Beside the screen of a rack console sit the keys for its picture menu: one "menu" key and one up/down key. Design the moving parts, 30,000 sets a year.

Take the switch board's face as datum. It carries three tact switches in a row at a 17 mm pitch, 1.5 mm high, that click after 0.25 mm. The front panel's inner face is 6 mm above, and the panel is 2 mm thick. Its slot is 45.6 x 7.1 mm, centred on the middle switch. Round posts, 4.6 mm across, stand between panel and board 37 mm either side of the middle. The keys should be easy to feel, must not rattle, and are pressed only now and then.

A single PC-ABS moulding holds both keys on its own thin springs, so there are no loose caps to fit or rattle. Two sleeves slip over the posts and are pinched between panel and board. They have up to 0.25 mm of play all round the posts, so if they were only as long as the 6 mm gap, a set that came out slightly short would rattle. They are therefore 6.1 mm long, with the extra 0.1 mm at the panel end: the board, when screwed down, bears on them just short of the posts and holds them fast.

The caps fill the slot with 0.3 mm all round and stand 0.4 mm proud, to be felt. A pin under each switch position stops 0.25 mm short of its switch.

The menu key, 16 mm long, hangs on an arm 9 mm long, 3 wide and 1 thick. A full press strains it by about 0.4%.

The up/down key is a 28 mm rocker over two switches. A fulcrum pin ends 0.1 mm above the board, so a press tilts the key instead of sinking it on to both switches. It twists two bars, 1.2 x 1 mm and only 1.75 mm long. That is about 2% shear at full tilt: acceptable for a rare press, but the life needs testing.

CAD program (CadQuery, mm):

```python
"""Menu keys. The menu key hangs on an arm, the rocker on two torsion bars over a fulcrum."""

import cadquery as cq

SIDES = (1, -1)
THIN = 2
DRAFT = 1
SWITCH_PITCH = 17
SWITCH_H = 1.5
SWITCH_HOLE_X = 37
SWITCH_GAP = 6
SLEEVE_L = SWITCH_GAP + 0.1  # pinched between panel and board
COMB_Z = SWITCH_GAP - 1.2
MENU_KEYS = [(-22.5, -6.5), (-5.5, 22.5)]
MENU_W = 6.5

ROCKER_X = SWITCH_PITCH / 2

top = SLEEVE_L + THIN + 0.4
sleeves = [(s * SWITCH_HOLE_X, 0) for s in SIDES]


def level(z):
    return cq.Workplane("XY", origin=(0, 0, z))


frame_h = SWITCH_GAP - 0.2 - COMB_Z
arm_x0, arm_x1 = -32, MENU_KEYS[0][0] + 0.5
frame = (
    level(COMB_Z)
    .rect(2 * SWITCH_HOLE_X, 14)
    .rect(63, 10)
    .extrude(frame_h)
    .union(level(COMB_Z).center((arm_x0 + arm_x1) / 2, 0).rect(arm_x1 - arm_x0, 3).extrude(frame_h))
    .union(level(COMB_Z).center(ROCKER_X, 0).rect(1.2, 12).extrude(frame_h))
)

body = (
    frame
    .union(level(COMB_Z).pushPoints(sleeves).circle(8 / 2).extrude(-COMB_Z, taper=DRAFT))
    .union(level(COMB_Z).pushPoints(sleeves).circle(8 / 2).extrude(SLEEVE_L - COMB_Z))
    .cut(level(SLEEVE_L).pushPoints(sleeves).circle(5.1 / 2).extrude(-SLEEVE_L, taper=DRAFT))
)

# Key caps, hollow on the board's side.
for a, b in MENU_KEYS:
    x, w = (a + b) / 2, b - a
    outline = cq.Sketch().rect(w, MENU_W).vertices().fillet(1)
    cap = level(COMB_Z).center(x, 0).placeSketch(outline).extrude(top - COMB_Z, taper=DRAFT)
    cavity = (
        level(COMB_Z)
        .center(x, 0)
        .rect(w - 2.8, MENU_W - 2.8)
        .extrude(top - 1.6 - COMB_Z, taper=DRAFT)
    )
    body = body.union(cap).cut(cavity)

pins = (
    level(top - 1.6)
    .pushPoints([(i * SWITCH_PITCH, 0) for i in (-1, 0, 1)])
    .circle(1.8 / 2)
    .extrude(SWITCH_H + 0.25 - (top - 1.6), taper=DRAFT)
)
fulcrum = level(top - 1.6).center(ROCKER_X, 0).circle(1.8 / 2).extrude(0.1 - (top - 1.6), taper=DRAFT)

result = body.union(pins).union(fulcrum)
```
